Round the hot tube block of a laboratory drawer, a removable deck must keep spills off the parts below and let them drip past a metal plate, 86 mm wide and 12 mm thick, that carries it. From the block's centre and the plate's top, the block is 71 × 35 mm and 16.5 mm high and reaches about 100 °C, a rubber seal round it sticks to the deck's underside, other parts stand up to 17 mm high, and the shortest tubes' caps, at 27 mm, must be 6 mm above the surface round them; 2.9 mm screws come up through the plate 38 mm to each side, 38 and 68 mm ahead, the drawer's front begins 94 mm ahead, and a lid's sponge ring of 93 × 55 mm lands on the deck. Drawers stand at 98 mm pitch, a hand may lean on the deck with 100 N, it is wiped with 70% ethanol, and 3,600 are made a year.

Close to a block at 100 °C, PC-ABS would soften, so I mould the deck in PBT-GF30, which also takes ethanol. It is a 2 mm shell whose top lies 19.5 mm above the plate. That clears the parts below by 0.5 mm and leaves 7.5 mm to the shortest caps.

The sides reach 1 mm below the plate's underside, so a spill drips off clear of it. They lean 3°, because the mould's halves shut along them at the open ends. A ridge 1.5 mm high along the rear edge keeps liquid from running back onto the wiring and still leaves 6 mm to the caps. The opening is 73 × 37 mm, 1 mm clear of the block all round, and the seal closes that gap.

Four bosses stand on the plate and take screws from below, so the top has no screw holes to clean; two feet carry the rear. A hand between the bosses bends the 75 mm of deck ahead of the opening: 100 × 69 / 4 = 1,725 N·mm over 75 × 2² / 6 = 50 mm³ is 35 MPa.

The part in FreeCAD (millimetres):

```python
"""Deck cover. With the drawer open and its four screws out it lifts straight off, and bares the block's clamp and the screws that set the drawer's front.

The block's centre is at y = 70 and the top of the plate, here called the spreader, at z = 200; the drawer's front lies towards -Y.
"""

import math

import FreeCAD as App
import Part
from FreeCAD import Vector

X = Vector(1, 0, 0)
Y = Vector(0, 1, 0)
Z = Vector(0, 0, 1)
SIDES = (-1, 1)
DRAFT = 0.6
SHUT_OFF = 3  # lean of the faces on which a mould's halves meet
FRONT_BACK = -24
SPREADER_T = 12
SPREADER_TOP = 200
BLOCK_Y = 70
SPREADER_LOW = SPREADER_TOP - SPREADER_T
BLOCK_BODY = (71, 35, 12.5)
BLOCK_R = 3
COVER_W = 96
COVER_TOP = 219.5
COVER_REAR = 100

COVER_SCREWS = [(s * 38, y) for s in SIDES for y in (2, 32)]  # all outside the housing when the drawer is open


def lean(height, taper):
    return abs(height) * math.tan(math.radians(taper))


def rounded(at, size, r):
    """A level rounded rectangle, centred on at."""
    a, b = size[0] / 2, size[1] / 2
    c, d = a - r, b - r
    return Part.Wire([
        Part.makeLine(at + Vector(a, -d, 0), at + Vector(a, d, 0)),
        Part.makeCircle(r, at + Vector(c, d, 0), Z, 0, 90),
        Part.makeLine(at + Vector(c, b, 0), at + Vector(-c, b, 0)),
        Part.makeCircle(r, at + Vector(-c, d, 0), Z, 90, 180),
        Part.makeLine(at + Vector(-a, d, 0), at + Vector(-a, -d, 0)),
        Part.makeCircle(r, at + Vector(-c, -d, 0), Z, 180, 270),
        Part.makeLine(at + Vector(-c, -b, 0), at + Vector(c, -b, 0)),
        Part.makeCircle(r, at + Vector(c, -d, 0), Z, 270, 360),
    ])


def drafted(at, size, r, height, taper=1):
    """A rounded block that narrows away from at; a negative height hangs down."""
    d = lean(height, taper)
    end = rounded(at + Z * height, (size[0] - 2 * d, size[1] - 2 * d), r - d)
    return Part.makeLoft([rounded(at, size, r), end], True, True)


def drafted_pin(at, r, height):
    """A round pin that narrows away from at; a negative height hangs down."""
    axis = Z if height > 0 else -Z
    return Part.makeCone(r, r - lean(height, DRAFT), abs(height), at, axis)


def deck_form(inset=0, beyond=5):
    """The deck cover's section, carried on beyond its open ends; its sides lean, as the mould shuts along them."""
    low, top = SPREADER_LOW - 1, COVER_TOP - inset
    a = COVER_W / 2 - inset
    b = a - lean(top - low, SHUT_OFF)
    y = FRONT_BACK - beyond
    section = Part.makePolygon([Vector(-a, y, low), Vector(a, y, low), Vector(b, y, top), Vector(-b, y, top), Vector(-a, y, low)])
    return Part.Face(section).extrude(Y * (COVER_REAR - FRONT_BACK + 2 * beyond))


def deck_length():
    """The deck cover's side view, with drafted ends."""
    low, top = SPREADER_LOW - 1, COVER_TOP + 1
    front, rear = FRONT_BACK + 0.5, COVER_REAR
    d = lean(top - low, DRAFT)
    x = -COVER_W / 2 - 1
    side = Part.makePolygon([Vector(x, front, low), Vector(x, rear, low), Vector(x, rear - d, top), Vector(x, front + d, top), Vector(x, front, low)])
    return Part.Face(side).extrude(X * (COVER_W + 2))


under = COVER_TOP - 2
reach = under - SPREADER_TOP

cover = deck_form().common(deck_length())
cover = cover.makeFillet(2, [e for e in cover.Edges if abs(e.CenterOfMass.z - COVER_TOP) < 0.01 and abs(e.CenterOfMass.x) > 1])
cover = cover.cut(deck_form(2))

posts = [drafted_pin(Vector(x, y, under), 3.3, -reach) for x, y in COVER_SCREWS]
feet = [drafted(Vector(s * 43, COVER_REAR - 3, under), (6, 1.8), 0.4, -reach, DRAFT) for s in SIDES]  # rear feet
cover = cover.multiFuse(posts + feet).removeSplitter()
cover = cover.makeFillet(1, [e for e in cover.Edges if abs(e.CenterOfMass.z - under) < 0.01 and abs(e.CenterOfMass.x) > 1])

cover = cover.fuse(drafted(Vector(0, COVER_REAR - 1.1, COVER_TOP), (88, 1.4), 0.4, 1.5)).removeSplitter()  # keeps spills off the leads

# Cored holes for thread-forming screws that come through a plate.
for x, y in COVER_SCREWS:
    cover = cover.cut(drafted_pin(Vector(x, y, SPREADER_TOP), 1.22, reach))

opening = rounded(Vector(0, BLOCK_Y, COVER_TOP), (BLOCK_BODY[0] + 2, BLOCK_BODY[1] + 2), BLOCK_R + 1)
cover = cover.cut(Part.Face(opening).extrude(Z * -2))

result = cover.removeSplitter()
Part.show(result)
```
